Where a gantry's beam meets its tower, a strip of the tower's inner panel stays bare beside the beam, with screw positions along its edges. This part faces that strip. Measure from the panel's top front corner, back and down. The beam's side is 340 mm back and its underside 285 mm down. Five M6 cap screws, which hold the panel to the tower's frame, pass through this part as well. They are at 6 back and 50 down, 6 and 210, 100 and 6, 110 and 244, and 255 and 244 mm. It carries no load but sees spatter and dust. The panel is bare aluminium. A year's machines need 30.

Nothing pulls on this plate, so it only has to stay flat under five screw heads and keep its looks near an arc. I take 3 mm 6061 sheet, left bare like the panel behind it, since paint would burn where spatter lands. A laser cuts outline and holes in one pass, with no bend.

The blank is 339 x 285 mm. It fills the strip from the tower's edges down to the level of the beam's underside, and leaves 1 mm at the beam's side, so that neither scrapes the other's finish when they are fitted.

The holes are 6.6 mm. Those along the edges lie only 6 mm in, as the frame behind dictates, and leave 2.7 mm of metal outside the hole. That is enough for a plate that is clamped and not pulled.

The model, in CadQuery:

```python
"""Head plate. Faces the tower's head beside the beam.
x runs back from the tower's middle and y up from the floor; the panel's top front corner is at (-500, 1450)."""

import cadquery as cq

CLEAR = {2: 2.4, 3: 3.4, 4: 4.5, 5: 5.5, 6: 6.6, 8: 9, 10: 11, 12: 13.5, 16: 17.5}
PLATE = 12
TOWER_W = 1000
TOP = 1450
CHEEK_SCREWS_Z = (400, 680, 960, 1240, 1400)
TOP_SCREWS_X = (-400, -130, 130, 400)
DECKS_NEAR = (370, 792, 1212)  # upper faces of the shelves
DECK_SCREWS_X, HEAD_PLATE_T = (-390, -245), 3
BEAM_W = 660
BEAM_H = 285
BEAM_X = 170
BEAM_LOW = TOP - BEAM_H

CHEEK_X = TOWER_W / 2 - PLATE / 2
TOWER_SPOTS = [(side * CHEEK_X, z) for side in (-1, 1) for z in CHEEK_SCREWS_Z] + [(x, TOP - PLATE / 2) for x in TOP_SCREWS_X]
BEHIND_BEAM = [(x, z) for x, z in TOWER_SPOTS if x > BEAM_X - BEAM_W / 2 and z > BEAM_LOW]
TOWER_SCREWS = [spot for spot in TOWER_SPOTS if spot not in BEHIND_BEAM]

PANEL_SCREWS = TOWER_SCREWS + [(x, z - PLATE / 2) for z in DECKS_NEAR for x in DECK_SCREWS_X]
HEAD_PLATE_SCREWS = [spot for spot in PANEL_SCREWS if spot[1] > BEAM_LOW]

x0, x1 = -TOWER_W / 2, BEAM_X - BEAM_W / 2 - 1

result = (
    cq.Workplane("XY")
    .box(x1 - x0, BEAM_H, HEAD_PLATE_T, centered=False)
    .translate((x0, BEAM_LOW, 0))
    .cut(
        cq.Workplane("XY")
        .pushPoints(HEAD_PLATE_SCREWS)
        .circle(CLEAR[6] / 2)
        .extrude(HEAD_PLATE_T)
    )
)
```
